Please design the rotating outer half of a hub motor for a delivery robot's drive wheel; 400 a year. Zero is the middle of the tread, outboard positive.

It carries a solid rubber tyre with a bead for a 138 mm rim, 40 mm wide, between 144 mm flanges. The inboard flange belongs to the hub cover, which closes the cup at −20 with a 119.96 mm spigot and six M4 on a 129 mm circle. Inside sits a glued magnet ring, 119.9 outside and 108 inside, from −9 to 15. It runs round a 107 mm stator, so the gap is only 0.5 mm. The outboard bearing, a 6003 (35 × 10), lies from 19 to 29, and the fixed axle ends at 29.

Wheel load is 225 N, doubled over sills, and torque peaks at 12 N m. Water from mopping must stay out. Keep it light.

The 0.5 mm air gap rules this part. Magnet bore, bearing seat and tyre rim must run true to each other, so all three are turned in one chucking from 6061-T6 bar. Aluminium keeps the wheel light.

The cup is closed outboard, with 3 mm of metal beyond the bearing recess, so that side needs no seal. The rim's wall is 9 mm, from the 120 mm bore to 138 mm, which gives the M4 threads 2.5 mm of metal on either side. They are 10 deep. Only the outboard tyre flange is on the cup, so the tyre slides on from the open side.

A step at 15 stops the magnet ring. The bearing seat is 34.98 mm, for a tight outer ring.

The floor has six pockets 3 mm deep, which leave six ribs 4 mm wide. They take out about 50 g, and at least 5 mm of floor remains under them.

The model, in CadQuery:

```python
"""Rotor cup."""

import cadquery as cq

RIM_D, RIM_HALF, FLANGE_D, CUP_BORE, CUP_STEP, CUP_FLOOR = 138, 20, 144, 120, 15, 19
COVER_PCD = 129
COVER_TAP = 10
RIB_W, RIB_H, RIB_IN, RIB_OUT, RIB_FILLET = 4, 3, 25, 53, 5.5
BEARING_D = 35
BEARING_W = 10
BEARING_RELIEF = 30
BEARING_SEAT = BEARING_D - 0.02


def turned(profile):
    """Revolves a closed (r, z) outline about z."""
    return cq.Workplane("XZ").polyline(profile).close().revolve(360, (0, 0, 0), (0, 1, 0))


AXLE_TIP = CUP_FLOOR + BEARING_W
CUP_OUTSIDE = [(22, AXLE_TIP + 4), (26, AXLE_TIP + 1), (FLANGE_D / 2 - 0.5, RIM_HALF + 5), (FLANGE_D / 2, RIM_HALF + 4.5), (FLANGE_D / 2, RIM_HALF)]


def rib_pockets():
    """The six pockets between the ribs of the cup's floor."""
    floor = cq.Workplane("XY", origin=(0, 0, CUP_FLOOR))
    pockets = floor.circle(RIB_OUT).circle(RIB_IN).extrude(RIB_H)
    rib = floor.rect(CUP_BORE, RIB_W).extrude(RIB_H)
    for angle in (0, 60, 120):
        pockets = pockets.cut(rib.rotate((0, 0, 0), (0, 0, 1), angle))
    return pockets.edges("|Z").fillet(RIB_FILLET)


bore, seat = CUP_BORE / 2, BEARING_SEAT / 2
cup = turned([(0, AXLE_TIP + 4), *CUP_OUTSIDE, (RIM_D / 2, RIM_HALF), (RIM_D / 2, 0.5 - RIM_HALF), (RIM_D / 2 - 0.5, -RIM_HALF), (bore + 0.5, -RIM_HALF),
              (bore, 0.5 - RIM_HALF), (bore, CUP_STEP), (bore - 4, CUP_STEP), (bore - 4, CUP_FLOOR), (seat + 0.5, CUP_FLOOR), (seat, CUP_FLOOR + 0.5),
              (seat, AXLE_TIP), (BEARING_RELIEF / 2, AXLE_TIP), (BEARING_RELIEF / 2, AXLE_TIP + 1), (0, AXLE_TIP + 1)])
cup = cup.cut(rib_pockets())
cover_holes = (
    cq.Workplane("XY", origin=(0, 0, -RIM_HALF))
    .polarArray(COVER_PCD / 2, 0, 360, 6)
    .circle(4 / 2)
    .extrude(COVER_TAP)
)

result = cup.cut(cover_holes)
```
